A serving tray of thin sheet metal hangs between two pillars and lifts off for washing. Design the arm that carries its right half: 8,000 a year.

Datum: the pillar's flat inner face, at its middle, level with the tray's underside; x toward the tray, y forward, depths downward.

- Pillar: face 79 mm wide; two M5 threads at y ±24, 27 mm deep.
- Tray: two ball studs point down at x 59, y −162 and 208. They snap into rubber sockets that need a 10 mm hole in a 2.5 mm wall and have 13 mm flanges, 2 mm thick.
- The tray's floor should be supported over most of its length.
- Load: 50 N of food, plus 100 N from a hand leaning at y 280.
- Room for dishes below: no deeper than 40 mm at the pillar and 25 mm beyond x 50.
- The tray must sit level without adjustment.
- Food spills and wiping.

A long thin-walled rail on a deep foot, 8,000 times a year, suits die casting. I use A380, powder coated against spills.

The rail is a channel open below, 21 mm wide and 20 mm deep, from y −175 to 247. Its ends taper to 10 mm, where the moment fades. The leaning hand puts about 24 N m into it beside the foot, roughly 60 MPa with the draft taken off the walls.

The foot is a box 78 mm wide and 36 mm deep. The screws sit 27 mm down so that their heads and the driver pass under the rail. That leaves only 9 mm to the lower edge: 150 N × 59 mm then pulls each screw with about 490 N, and the hand's 100 N × 280 mm shears it with some 580 N. M5 carries both. Countersunk heads centre the bracket, so the tray lies level.

Round each socket the top is recessed by 2 mm, so the rubber flange ends flush with the surface and the tray rests on metal.

The part in CadQuery (millimetres):

```python
"""Right tray bracket."""

import math
import cadquery as cq

SIDES = (1, -1)  # front, rear
CLEAR = {3: 3.4, 4: 4.5, 5: 5.5, 6: 6.6}  # ISO 273 clearance holes
PILLAR_IN = 213
PILLAR_Y = -38
DUCT_Y = 24
TRAY_STUD_X = 154
TRAY_STUD_YS = (-200, 170)
SOCKET_HOLE = 10
SOCKET_LIP = 2
SOCKET_SEAT = 14.5
RAIL_X, RAIL_W, RAIL_H, RAIL_TIP, RAIL_WALL, RAIL_ENDS = PILLAR_IN - TRAY_STUD_X, 21, 20, 10, 3, (-175, 247)  # tray bracket
STEM_W, STEM_H, STEM_WALL, STEM_BACK, STEM_SCREW_DROP = 78, 36, 4, 6.5, 27
WALL = 2.5

RAIL_BOSSES = [(RAIL_X, y - PILLAR_Y) for y in TRAY_STUD_YS]
STEM_SEAT, STEM_SINK = STEM_BACK - 0.5, 11.2  # ISO 10642 M5 head
STEM_SCREWS = [(s * DUCT_Y, STEM_SCREW_DROP) for s in SIDES]


def tray_bracket_outline():
    near, far, half = RAIL_X - RAIL_W / 2, RAIL_X + RAIL_W / 2, STEM_W / 2
    rear, front = RAIL_ENDS
    points = [(-2, -half), (near, -half), (near, rear), (far, rear), (far, front), (near, front), (near, half), (-2, half)]
    inner_corners = cq.selectors.BoxSelector((near - 1, -half - 1, -1), (near + 1, half + 1, 1))
    return (
        cq.Sketch()
        .polygon(points + points[:1])
        .vertices(">Y or <Y")
        .fillet(8)
        .reset()
        .vertices(inner_corners)
        .fillet(5)
        .reset()
    )


def tray_bracket_casting():
    """The right one, face down: a boxed stem from the pillar at x = 0 to a channel that runs the length of the tray"""
    near, half, bore, middle = RAIL_X - RAIL_W / 2, STEM_W / 2, RAIL_W / 2 - RAIL_WALL, 0.8 * STEM_W
    rear, front = RAIL_ENDS
    pockets = [(STEM_BACK, near, STEM_WALL - half, half - STEM_WALL),
               *[(RAIL_X - bore, RAIL_X + bore, *span) for span in ((rear + RAIL_WALL, -half), (STEM_WALL - half, half - STEM_WALL), (half, front - RAIL_WALL))]]

    body = cq.Workplane("XY").placeSketch(tray_bracket_outline()).extrude(STEM_H, taper=1)
    for x0, x1, y0, y1 in pockets:
        pocket = (
            cq.Workplane("XY", origin=((x0 + x1) / 2, (y0 + y1) / 2, WALL))
            .placeSketch(cq.Sketch().rect(x1 - x0, y1 - y0).vertices().fillet(4).reset())
            .extrude(STEM_H, taper=-2)
        )
        body = body.cut(pocket)

    side_view = (
        cq.Workplane("XZ")
        .polyline([(0, 0), (2 * RAIL_X, 0), (2 * RAIL_X, RAIL_H), (near - 6, RAIL_H), (STEM_BACK + 6, STEM_H), (0, STEM_H)])
        .close()
        .extrude(front + 1, both=True)
    )
    body = body.intersect(side_view)
    for end in RAIL_ENDS:
        slope = (
            cq.Workplane("YZ")
            .polyline([(math.copysign(middle, end), RAIL_H), (end, RAIL_TIP), (end, RAIL_H)])
            .close()
            .extrude(2 * RAIL_X)
        )
        body = body.cut(slope)

    floor = cq.selectors.BoxSelector((-1, rear - 1, WALL - 0.01), (2 * RAIL_X, front + 1, WALL + 0.01))
    body = body.edges(floor).fillet(1)

    # sunk seats for the rubber sockets
    seat_top = SOCKET_LIP + WALL
    seats = (
        cq.Workplane("XY")
        .pushPoints(RAIL_BOSSES)
        .rect(RAIL_W - RAIL_WALL, RAIL_W + 2)
        .extrude(seat_top)
        .edges("|Z")
        .fillet(5)
    )
    seat_sides = cq.selectors.BoxSelector((-1, rear - 1, seat_top - 0.01), (2 * RAIL_X, front + 1, seat_top + 0.01))
    body = body.union(seats).edges("|Y").edges(seat_sides).fillet(0.8)

    socket = cq.Solid.makeCone(SOCKET_SEAT / 2, SOCKET_SEAT / 2 - 0.3, SOCKET_LIP)
    for x, y in RAIL_BOSSES:
        body = body.cut(cq.Workplane(obj=socket.translate(cq.Vector(x, y, 0))))
    holes = cq.Workplane("XY").pushPoints(RAIL_BOSSES).circle(SOCKET_HOLE / 2).extrude(STEM_H)
    return body.cut(holes)


result = (
    tray_bracket_casting()
    .copyWorkplane(cq.Workplane("YZ", origin=(STEM_SEAT, 0, 0)))
    .pushPoints(STEM_SCREWS)
    .cskHole(CLEAR[5], STEM_SINK, 90, depth=STEM_BACK)  # the cones centre the bracket, so the tray lies level
)
```
